Needed: the bladed wheel of a wall exhaust fan, 50,000 a year. Positions are along the shaft from the axis of its cross pin; "ahead" means toward the room.

- Shaft 8 mm, with an M8 thread from 17 to 31 mm ahead. The cross pin is 3 mm thick and 16 mm long, and drives the wheel.
- A hand-turned nut, 36 mm across and 16 mm high, with a 3 mm thick wing across its middle, clamps the wheel against the pin. Fingers must reach it.
- Motor: a 26 mm bearing boss ends 5 mm behind the pin; the 76 mm body starts 10 mm behind.
- The wheel runs in a 296 mm bore. The guard's back is 44 mm ahead, the motor's struts 32 mm behind. Keep 8 mm from both.
- It turns anticlockwise seen from the room, at 1,300 rpm and 0.15 Nm, and blows away from the room at 800 m³/h or more.
- It must slide off for washing.

Flow sets the diameter. At 286 mm, with a 110 mm hub and a mean blade pitch of about 0.29 m, 75% of the swept volume gives about 930 m³/h at 1,300 rpm. That is an estimate, so I keep the margin over 800. The tips clear the bore by 5 mm.

It is moulded in ABS; at 19.5 m/s tip speed the stress from spinning is only of the order of 0.4 MPa. Six swept blades each span 56° of their 60°. They don't overlap along the axis, so two mould halves suffice. Along the axis they are 2.8 mm thick at the root and 2.0 mm at the tip.

The hub is a hollow cup with six inner ribs, and it reaches over the motor's front. Its 8.1 mm bore slides off the shaft, and a 3.2 mm slot takes the pin. The nut sits in a well 10 mm deep and 44 to 46 mm wide. That leaves only 4 to 5 mm round it, but fingertips fit on each side of its wing, and 6 mm of its height stands out of the well.

CAD program (FreeCAD, mm):

```python
"""Impeller. z points toward the room; z = 0 is 54 mm ahead of the cross pin's axis, and depths count back from there."""

from math import acos, atan2, cos, radians, sin, tan

import FreeCAD as App
import Part
from FreeCAD import Vector

WALL = 2.5
PLAY = 0.2
THROAT = 86
BLADES, TIP_R, BLADE_SPAN, TIP_ROUNDS = 6, 143, 56, (5, 8)
LEADING_EDGE = ((53, 79.5), (100, 86), (146, 93))  # radius, angle
BLADE_T = (2.8, 2.0)  # at root and tip
BLADE_ROWS = ((98, 29, 20.5), (78, 36.5, 33.5), (58, 47, 51.5), (38, 60, 73.5), (18, 75, 99))  # angle, depths at root and tip
HUB_R = 55
HUB_FRONT = 25
HUB_ROUND = 8
WELL_R = 23
HUB_BACK = 76
WELL = 35
BORE = 8.1
PIN_D, PIN_L, PIN_AT = 3, 16, 54

ORIGIN = Vector(0, 0, 0)
AXIS = Vector(0, 0, 1)


def polar(r, angle, z=0):
    return Vector(r * cos(radians(angle)), r * sin(radians(angle)), z)


def turned(*points):
    """A body of revolution about z through (radius, z) points. A third number rounds that corner; the last one stays sharp."""
    corners = [Vector(point[0], 0, point[1]) for point in points]
    edges = []
    at = corners[-1]
    for i, corner in enumerate(corners):
        if len(points[i]) == 3:
            r = points[i][2]
            before = (corners[i - 1] - corner).normalize()
            after = (corners[(i + 1) % len(corners)] - corner).normalize()
            half = before.getAngle(after) / 2
            start = corner + before * (r / tan(half))
            stop = corner + after * (r / tan(half))
            middle = corner + (before + after).normalize() * (r / sin(half) - r)
            edges.append(Part.LineSegment(at, start).toShape())
            edges.append(Part.Arc(start, middle, stop).toShape())
            at = stop
        else:
            edges.append(Part.LineSegment(at, corner).toShape())
            at = corner
    return Part.Face(Part.Wire(edges)).revolve(ORIGIN, AXIS, 360)


def around(body, start=0):
    """One copy of the body for each blade."""
    return [body.rotated(ORIGIN, AXIS, start + i * 360 / BLADES) for i in range(BLADES)]


def blade_sheet(front, back):
    """The cambered blade surface, thickened by so much at (root, tip) to the front and to the back."""
    root, tip = HUB_R - 5, TIP_R + 4
    sections = []
    for angle, at_root, at_tip in BLADE_ROWS:
        corners = (root, front[0] - at_root), (tip, front[1] - at_tip), (tip, -back[1] - at_tip), (root, -back[0] - at_root)
        points = [polar(r, angle, z) for r, z in corners]
        sections.append(Part.makePolygon(points + points[:1]))
    return Part.makeLoft(sections, True, False, False, 8)


def leading_edge(turn):
    return [polar(r, angle + turn) for r, angle in LEADING_EDGE]


def arc_face(*points):
    """The face inside a closed chain of arcs; every other point is the middle of an arc."""
    points = points + points[:1]
    arcs = [Part.Arc(*points[i:i + 3]).toShape() for i in range(0, len(points) - 1, 2)]
    return Part.Face(Part.Wire(arcs))


def swept_sector(ahead, behind):
    """The outline between two copies of the leading edge, turned by these angles."""
    a, b = leading_edge(ahead), leading_edge(-behind)
    root, tip = [polar(r, angle + (ahead - behind) / 2) for r, angle in (LEADING_EDGE[0], LEADING_EDGE[-1])]
    return arc_face(b[0], b[1], b[2], tip, a[2], a[1], a[0], root)


def behind_blade():
    """What lies behind one blade's middle surface."""
    sector = swept_sector(1.5, 360 / BLADES).extrude(Vector(0, 0, -THROAT))
    return blade_sheet((0, 0), (70, 70)).common(sector)


def tip_round(edge, r, side):
    """Start, middle and end of the round from a blade's edge to its tip, outside (1) or inside (-1) the edge's circle."""
    circle = Part.Circle(*edge)
    centre = circle.Center
    d, to_edge, to_axis = centre.Length, circle.Radius + side * r, TIP_R - r
    angle = atan2(centre.y, centre.x) - acos((d**2 + to_axis**2 - to_edge**2) / (2 * d * to_axis))
    middle = Vector(to_axis * cos(angle), to_axis * sin(angle), 0)
    on_edge = centre + (middle - centre) * (circle.Radius / to_edge)
    on_tip = middle * (TIP_R / to_axis)
    return on_edge, middle + (on_edge + on_tip - middle * 2).normalize() * r, on_tip


def blade():
    a, b = leading_edge(0), leading_edge(-BLADE_SPAN)
    a_edge, a_round, a_tip = tip_round(a, TIP_ROUNDS[0], 1)
    b_edge, b_round, b_tip = tip_round(b, TIP_ROUNDS[1], -1)
    root = polar(LEADING_EDGE[0][0], LEADING_EDGE[0][1] - BLADE_SPAN / 2)
    tip = polar(TIP_R, LEADING_EDGE[-1][1] - BLADE_SPAN / 2)
    outline = arc_face(b[0], b[1], b_edge, b_round, b_tip, tip, a_tip, a_round, a_edge, a[1], a[0], root)
    half = [t / 2 for t in BLADE_T]
    return outline.extrude(Vector(0, 0, -THROAT)).common(blade_sheet(half, half))


# Behind each blade the hub's wall drafts the other way
lean = (HUB_BACK - HUB_FRONT) * tan(radians(0.6))
behind = around(behind_blade())
pads = turned(
    (HUB_R - 1.5 - lean, -HUB_FRONT), (HUB_R + 0.6, -HUB_FRONT), (HUB_R + 0.6 - lean, -HUB_BACK), (HUB_R - 1.5, -HUB_BACK)
).common(behind[0].multiFuse(behind[1:]))

inside, end = -HUB_FRONT - WALL, -PIN_AT - PIN_D
hub = turned(
    (BORE / 2, -WELL),
    (WELL_R - 1, -WELL, 1),
    (WELL_R, -HUB_FRONT, 1.5),
    (HUB_R - 0.5, -HUB_FRONT, HUB_ROUND),
    (HUB_R, -HUB_BACK),
    (HUB_R - WALL, -HUB_BACK),
    (HUB_R - WALL - 0.5, inside, HUB_ROUND - WALL),
    (WELL_R + WALL, inside, 0.6),
    (WELL_R + WALL - 1, -WELL - WALL),
    (7.3, -WELL - WALL, 1),
    (7, end),
    (BORE / 2, end),
)
# The seam of the revolved faces lies under a rib
impeller = hub.rotated(ORIGIN, AXIS, 180 / BLADES)

# Ribs inside the hub and the slot for the drive pin
room = turned((6, -WELL - 1), (WELL_R + 1, -WELL - 1), (WELL_R + 1, inside + 1), (HUB_R - 7, inside + 1), (HUB_R - 2, inside - 4), (HUB_R - 2, 2 - PIN_AT), (6, 2 - PIN_AT))
wide = 1.7 / 2
narrow = wide - (PIN_AT - HUB_FRONT) * tan(radians(0.6))
rib = Part.Face(Part.makePolygon([
    Vector(0, -wide, -HUB_FRONT),
    Vector(0, wide, -HUB_FRONT),
    Vector(0, narrow, -PIN_AT),
    Vector(0, -narrow, -PIN_AT),
    Vector(0, -wide, -HUB_FRONT),
])).extrude(Vector(HUB_R, 0, 0))
impeller = impeller.multiFuse(around(room.common(rib), 180 / BLADES))

x, r, z = -PIN_L / 2, (PIN_D + PLAY) / 2, -PIN_AT - PLAY / 2
left, right = Vector(x, -r, z), Vector(x, r, z)
down = Vector(0, 0, -2 * PIN_D)
slot = Part.Face(Part.Wire([
    Part.Arc(left, Vector(x, 0, z + r), right).toShape(),
    Part.LineSegment(right, right + down).toShape(),
    Part.LineSegment(right + down, left + down).toShape(),
    Part.LineSegment(left + down, left).toShape(),
])).extrude(Vector(PIN_L, 0, 0))
impeller = impeller.cut(slot)

impeller = impeller.fuse(pads).multiFuse(around(blade()))

result = impeller.removeSplitter()
Part.show(result)
```
